Two AAA cells lie side by side, poles opposed, in a hand-held pump. At their front ends one piece must connect them in series and push both against the contacts at the rear.

Datum: the bay's front wall, x toward the cells, z = 0 at their axes. The axes are 10.8 mm apart. The cells' front ends, one a flat base and the other a raised pole, both stand at x = 6.5. The housing offers a slot 16 mm wide between a ledge at z = -1.1 and a roof at z = 12.1. Lips start 1.2 mm from the wall at the ledge and 2.7 mm at the roof. The ledge is 1 mm thick and with its lip reaches 2.2 mm from the wall. Under it the wall goes on down to the bay's floor at z = -5.35, save for a notch 4.6 mm wide in the middle, where a hose passes. The piece drops in sideways before the housing is closed.

Each cell needs 1 to 2.5 N. Users change cells by hand and may push them hard against the wall. Current is up to 0.2 A. 20,000 a year.

One strip can be spring and conductor together, so I blank it from 0.3 mm phosphor bronze, form it and plate it with nickel. It is 15.8 mm wide. The back stands flat on the wall between ledge and roof, held by the lips, with no fastener.

At the top the strip folds over and comes down as two separate leaves, each 5 mm wide and centred on a cell, so that each follows its own cell. They are 12 mm long and end at the cells' axes in a rounded nose. Fitted, they lean 21° from the wall; they are formed 7° further out, for an estimated 1.7 N. At the root that is 1.7 N x 12 mm / 0.075 mm³ = 270 MPa, which spring-hard bronze bears.

A cell rammed forward could still bend them for good. So each leaf turns back below the nose into a 5.3 mm heel, which ends about 1.4 mm from the wall and strikes it first.

CAD program (CadQuery, mm):

```python
"""Bridge contact."""

import math

import cadquery as cq

STRIP, BEND_R = 0.3, 0.6
BRIDGE_W = 15.8
BRIDGE_TOP = 12
BRIDGE_BACK = 12
BRIDGE_WEB = 0.4
LEAF_W = 5
LEAF_L = 12
LEAF_LEAN = 21
HEEL_L, HEEL_LEAN = 5.3, 60  # each leaf turns back at the cell's axis, and its heel meets the wall before it yields


def polar(centre, radius, angle):
    """Point at an angle in degrees around a centre."""
    a = math.radians(angle)
    return centre[0] + radius * math.cos(a), centre[1] + radius * math.sin(a)


def strip(start, heading, runs, width):
    """Bent contact strip: runs are (straight length, bend that follows, clockwise), along its inner face."""
    outer_start = polar(start, STRIP, heading + 90)
    centre = polar(start, BEND_R, heading - 90)
    bends = []
    for length, angle in runs:
        centre = polar(centre, length, heading)
        bends.append((centre, heading + 90, heading + 90 - angle))
        heading -= angle

    profile = cq.Workplane("XZ").moveTo(*start)
    # out along the inner face
    for centre, a, b in bends:
        profile = profile.lineTo(*polar(centre, BEND_R, a))
        if a != b:
            profile = profile.threePointArc(polar(centre, BEND_R, (a + b) / 2), polar(centre, BEND_R, b))
    # and back along the outer face
    for centre, a, b in reversed(bends):
        profile = profile.lineTo(*polar(centre, BEND_R + STRIP, b))
        if a != b:
            profile = profile.threePointArc(
                polar(centre, BEND_R + STRIP, (a + b) / 2), polar(centre, BEND_R + STRIP, a)
            )
    return profile.lineTo(*outer_start).close().extrude(width / 2, both=True)


top = BRIDGE_TOP - STRIP - BEND_R
bridge = strip(
    (STRIP, top - BRIDGE_BACK),
    90,
    [(BRIDGE_BACK, 90), (BRIDGE_WEB, 90 - LEAF_LEAN), (LEAF_L, LEAF_LEAN + HEEL_LEAN), (HEEL_L, 0)],
    BRIDGE_W,
)
# parts it into two leaves
gap = (
    cq.Workplane("XY")
    .box(LEAF_L, BRIDGE_W - 2 * LEAF_W, LEAF_L + HEEL_L, centered=(False, True, False))
    .translate((2 * STRIP, 0, top - 0.7 - LEAF_L - HEEL_L))
)

result = bridge.cut(gap)
```
